This part takes 150 N·m at 130 rpm from a reducer's shaft to a feed rod that runs in mortar. The shaft is 35 mm in diameter and 48 mm long, ahead of a 40 mm shoulder, which is the datum. It has a 10 × 8 × 40 mm key and, opposite, a dimple for an M8 set screw 8 mm ahead of the shoulder. The rod's end has a pocket, 39 × 18 mm with 3 mm corners and 22 mm deep, whose floor lies 92 mm ahead. The rod tilts 1.6° in every direction as it turns, pushes back with 4 kN, and must pull off forwards by hand. Between 20 and 49 mm ahead, a wiper and two lip seals for a 55 mm shaft run on the part, in grease and abrasive slurry. Make 300 a year.

The part is shaft sleeve, seal track and joint in one, so it needs a tough core and a hard skin: 42CrMo4, turned, milled, slotted for the key, hardened and chromed.

A tang at the front enters the pocket. It is 38 mm wide and 17 mm thick, 1 mm less than the pocket each way. Its flats are crowned to an 80 mm radius and its tip domed to 60 mm, so the rod can tilt while the flats pass torque and the tip takes thrust. A tapered lead-in finds the pocket, and an 8.5 mm radius eases the root.

The 55 mm cylinder reaches 58 mm ahead of the shoulder, past all the seals, and a taper at its front end spreads their lips. The rear face bears on the shaft's shoulder, so the thrust bypasses key and screw. Beyond the bore, a groove 43 mm in diameter clears the keyway's top, so the slotting tool runs out and chips have room.

The model, in CadQuery:

```python
"""Drive hub. z = 0 is the tang's tip and z runs rearwards: the shaft's shoulder is at z = 92."""

from math import sqrt
import cadquery as cq

TANG_D, TANG_T, TANG_L, TANG_LEAD, TANG_ROOT_R = 38, 17, 30, 5, 8.5
CROWN_Z, CROWN_R, DOME_R = 11, 80, 60
HUB_D, HUB_L, HUB_BORE_L, HUB_RELIEF, HUB_SCREW = 55, 92, 49, (43, 6), 8
SHAFT_D = 35
HUB_KEY = (10, 8, 40, 5)


def keyway_top(shaft_d, key):
    return shaft_d / 2 + key[1] - key[3] + 0.3


def sag(radius, off):
    return radius - sqrt(radius**2 - off**2)


DOME_EDGE = (TANG_D / 2 - 3, sag(DOME_R, TANG_D / 2 - 3))
TANG_SIDE = [(TANG_D / 2, DOME_EDGE[1] + 3), (TANG_D / 2, TANG_L)]


def tang_waste():
    """What comes off one side of a round end: x from its tip, y from its axis."""
    start, end = [(x, TANG_T / 2 - sag(CROWN_R, x - CROWN_Z)) for x in (TANG_LEAD, TANG_L)]
    return (
        cq.Workplane(cq.Plane(origin=(0, 0, 0), xDir=(0, 0, 1), normal=(-1, 0, 0)))
        .moveTo(*start)
        .threePointArc((CROWN_Z, TANG_T / 2), end)
        .lineTo(TANG_L, TANG_D)
        .lineTo(-TANG_T, TANG_D)
        .lineTo(-TANG_T, 0)
        .lineTo(start[0] - start[1], 0)
        .close()
        .extrude(TANG_D, both=True)
        .edges(cq.selectors.NearestToPointSelector((0, end[1], TANG_L)))
        .fillet(TANG_ROOT_R)
    )


def tang():
    """It stands on its tip, with its flats toward y."""
    waste = tang_waste()
    return (
        cq.Workplane("XZ")
        .moveTo(0, 0)
        .threePointArc((DOME_EDGE[0] / 2, sag(DOME_R, DOME_EDGE[0] / 2)), DOME_EDGE)
        .polyline([*TANG_SIDE, (0, TANG_L)], includeCurrent=True)
        .close()
        .revolve(360, (0, 0, 0), (0, 1, 0))
        .cut(waste)
        .cut(waste.mirror("XZ"))
    )


HUB_OUTSIDE = [(HUB_D / 2 - 1.5, TANG_L), (HUB_D / 2, TANG_L + 4), (HUB_D / 2, HUB_L)]

key_top = keyway_top(SHAFT_D, HUB_KEY)
bore = (
    cq.Workplane("XY", origin=(0, 0, HUB_L))
    .circle(SHAFT_D / 2)
    .extrude(-HUB_BORE_L)
    .moveTo(0, key_top / 2)
    .rect(HUB_KEY[0], key_top)
    .extrude(-HUB_BORE_L)
)
relief = (
    cq.Workplane("XY", origin=(0, 0, HUB_L - HUB_BORE_L))
    .circle(HUB_RELIEF[0] / 2)
    .extrude(-HUB_RELIEF[1])  # chip room
)
screw = (
    cq.Workplane("XZ", origin=(0, 0, HUB_L - HUB_SCREW))
    .circle(4)
    .extrude(HUB_D / 2)  # M8
)

hub = (
    cq.Workplane("XZ")
    .polyline([(0, TANG_L), *HUB_OUTSIDE, (0, HUB_L)])
    .close()
    .revolve(360, (0, 0, 0), (0, 1, 0))
    .union(tang())
    .cut(bore)
    .faces(">Z")
    .workplane(origin=(0, 0, HUB_L))
    .cskHole(SHAFT_D, SHAFT_D + 1, 90, depth=1)
    .cut(relief)
    .cut(screw)
)

result = hub
```
